Seven friction joints in a robot are each drawn together by a spring and a lock nut on a spindle. When the joint is posed, spindle and body turn against each other, and the nut must not be dragged loose. A part is needed between spring and body that turns with the spindle. The spindle is 14.95 mm across with two flats 12 mm apart. The body is aluminium, with a pocket 26 mm wide whose greased floor has a bore of 15 mm in some joints and 20 mm in others. The springs are 20 or 23 mm across and press with up to 12 kN. In the hip, which has a 20 mm bore and a spring of 12 kN, a slit 4.5 mm wide cuts through the floor on one side of the bore.

At the spring's end, sliding has to happen on the greased floor and nowhere else, so the washer is locked to the spindle by a hole with two flats, 12.1 mm apart. Spring and nut then turn along with it.

The 25 mm outside diameter nearly fills the pocket. That matters in the joints with a 20 mm bore, where only a ring from 20 to 25 mm bears. In the hip the slit takes 11 mm² of its 177 mm²: 12 kN on 166 mm² is 72 MPa. The 23 mm spring presses right above that ring, so a thickness of 3 mm is enough to bridge the bore.

I use 42CrMo4 because the flats carry the drag on short edges. The hole is milled, and its corners are rounded to 2.2 mm for the cutter. One size serves all seven joints.

CAD program (build123d, mm):

```python
"""Keyed washer. It turns with the spindle, greased on the pocket's floor, so that posing a joint never drags springs or nut."""

import math
from types import SimpleNamespace as Sizes
from build123d import *

KEYED_WASHER = Sizes(od=25, t=3, d=15, flats=12)
ADD = Mode.ADD
CUT = Mode.SUBTRACT


def joined(arcs):
    """The face inside a ring of arcs (start, middle, end) and the lines between them; a sharp corner has no middle."""
    edges = []
    for (a, m, b), (following, _, _) in zip(arcs, arcs[1:] + arcs[:1]):
        if m is not None:
            edges.append(Edge.make_three_point_arc(a, m, b))
        if (following - b).length > 1e-6:
            edges.append(Edge.make_line(b, following))
    return Face(Wire(edges))


def outline(*corners):
    """A polygon of corners (u, v), or (u, v, radius) where it is rounded."""
    points, arcs = [Vector(c[0], c[1]) for c in corners], []
    for k, (p, corner) in enumerate(zip(points, corners)):
        r = corner[2] if len(corner) > 2 else 0
        a, b = (points[k - 1] - p).normalized(), (points[(k + 1) % len(points)] - p).normalized()
        half = math.radians(a.get_angle(b)) / 2
        arcs.append((p + a * (r / math.tan(half)), p + (a + b).normalized() * (r / math.sin(half) - r), p + b * (r / math.tan(half))) if r else (p, None, p))
    return joined(arcs)


def rect(u0, u1, v0, v1, r=0):
    return outline((u0, v0, r), (u1, v0, r), (u1, v1, r), (u0, v1, r))


def disc(d, u=0, v=0):
    return Face(Wire.make_circle(d / 2, Plane((u, v, 0))))


def slab(axis, lo, hi, face, mode=ADD):
    """Extrudes a sketch from lo to hi along x (sketch in y, z), y (in x, z) or z (in x, y)."""
    plane = {"x": Plane.YZ.offset(lo), "y": Plane.XZ.offset(-hi), "z": Plane.XY.offset(lo)}[axis]
    extrude(plane * face, amount=hi - lo, dir=plane.z_dir, mode=mode)


w = KEYED_WASHER
hole = (disc(w.d + 0.6) & rect(-w.flats / 2 - 0.05, w.flats / 2 + 0.05, -w.d, w.d)).face()
with BuildPart() as part:
    slab("z", 0, w.t, disc(w.od))
    slab("z", 0, w.t, hole.fillet_2d(2.2, hole.vertices()), CUT)

result = part.part
```
